Each leg of a large animatronic figure lifts about a level hinge. We need the piece that joins the leg's lever plate to the hinge bushes.

- Two flanged bushes press in, one from each end: 20 mm outside diameter, 14 mm deep, with flanges 24 mm across and 2 mm thick.
- The hinge fork is 40.5 mm wide inside. Bushes and part together should have about 0.5 mm of end float.
- The lever plate is 15 mm thick and sits round the part at mid-length. Its hole will be cut to suit, and the joint is permanent.
- A visitor pushing the leg sideways puts 255 N m across the hinge, trying to cock the part on its pin.
- The leg swings 8°, slowly, outdoors.
- Quantity: 96 a year.

Fork, flanges and float set the length: 40.5 − 2 × 2 − 0.5 = 36 mm. The bushes set the bore at 20 mm.

The outside diameter is my choice. At 32 mm the wall is 6 mm, thick enough to weld to a 15 mm plate, and the end faces reach 4 mm past the bush flanges all round. The plate grips the middle, so each half of the hub carries about half of the 255 N m: 127,000 / 2,726 mm³ = 47 MPa, small for S355.

It is a plain ring, drilled and parted off from bright bar. Welding will pull the bore out of round, so the final ream to 20 mm waits until the hub is in its plate. A 0.5 mm lead-in at both mouths starts the bushes straight.

CAD program (OpenSCAD, mm):

```openscad
// Hub.

$fn = 96;

lead_in = 0.5;
hub_d = 32;
hub_bore = 20;
hub_length = 36;

// Half section of a turned ring on z = 0, with a lead-in at both mouths of its bore.
module ring_outline(outside, bore, length, lead_in) {
    r = bore / 2;
    polygon([
        [r + lead_in, 0],
        [outside / 2, 0],
        [outside / 2, length],
        [r + lead_in, length],
        [r, length - lead_in],
        [r, lead_in]
    ]);
}

rotate_extrude()
    ring_outline(hub_d, hub_bore, hub_length, lead_in);
```
